- Job: lies against the underside of a bench and spreads the pull of the four bolts that hold a microscope stand on top.
- Bolts: M10, at ±61 mm both ways from the plate's centre. The bench is drilled by hand, so each may be up to 1.5 mm out of place.
- Under each bolt hole come a 20 mm washer and a nut, together 10.4 mm high. On the thickest bench the bolts reach 37 mm below it.
- Load: the overhanging arm pulls on two neighbouring bolts at once, up to 520 N each. The bench's underside may be uneven.
- Footprint: at most 170 mm square.
- Quantity: 1,000 a year.
- Surroundings: indoors, -5 to 40 °C, now and then wiped with detergent.

The arm's pull bends the plate most on an uneven bench that touches it only along the middle: two bolts pull on one side while the other two hold. In 5 mm mild steel that makes 2 × 520 × 61 / (150 × 5² / 6) = about 100 MPa, under half the yield of 235. At 3 mm it would be about 280, past the yield.

The plate is 150 mm square. The bolt centres lie 14 mm from the edges, so a washer that has shifted with its bolt still bears fully.

The holes are 13 mm, which gives an M10 bolt the 1.5 mm it needs to every side. The 20 mm washers still cover them.

All of this is a flat outline with four holes wider than the sheet is thick, so the laser cuts it complete, with no second machine. Corners have a 2 mm radius. The plate is tumbled to take off the burrs, then powder-coated black.

The part in FreeCAD (millimetres):

```python
"""Counter plate."""

import FreeCAD as App
import Part
from FreeCAD import Vector

BASE_W = 150
COUNTER_T, COUNTER_CORNER, COUNTER_HOLE = 5, 2, 13
BOLT_SQUARE = 122
BOLT_PLACES = [(x * BOLT_SQUARE / 2, y * BOLT_SQUARE / 2) for x, y in ((-1, -1), (1, -1), (1, 1), (-1, 1))]

plate = Part.makeBox(BASE_W, BASE_W, COUNTER_T, Vector(-BASE_W / 2, -BASE_W / 2, 0))
corners = [e for e in plate.Edges if e.BoundBox.ZLength > COUNTER_T / 2]
plate = plate.makeFillet(COUNTER_CORNER, corners)

holes = [Part.makeCylinder(COUNTER_HOLE / 2, COUNTER_T + 2, Vector(x, y, -1)) for x, y in BOLT_PLACES]

result = plate.cut(holes)
Part.show(result)
```
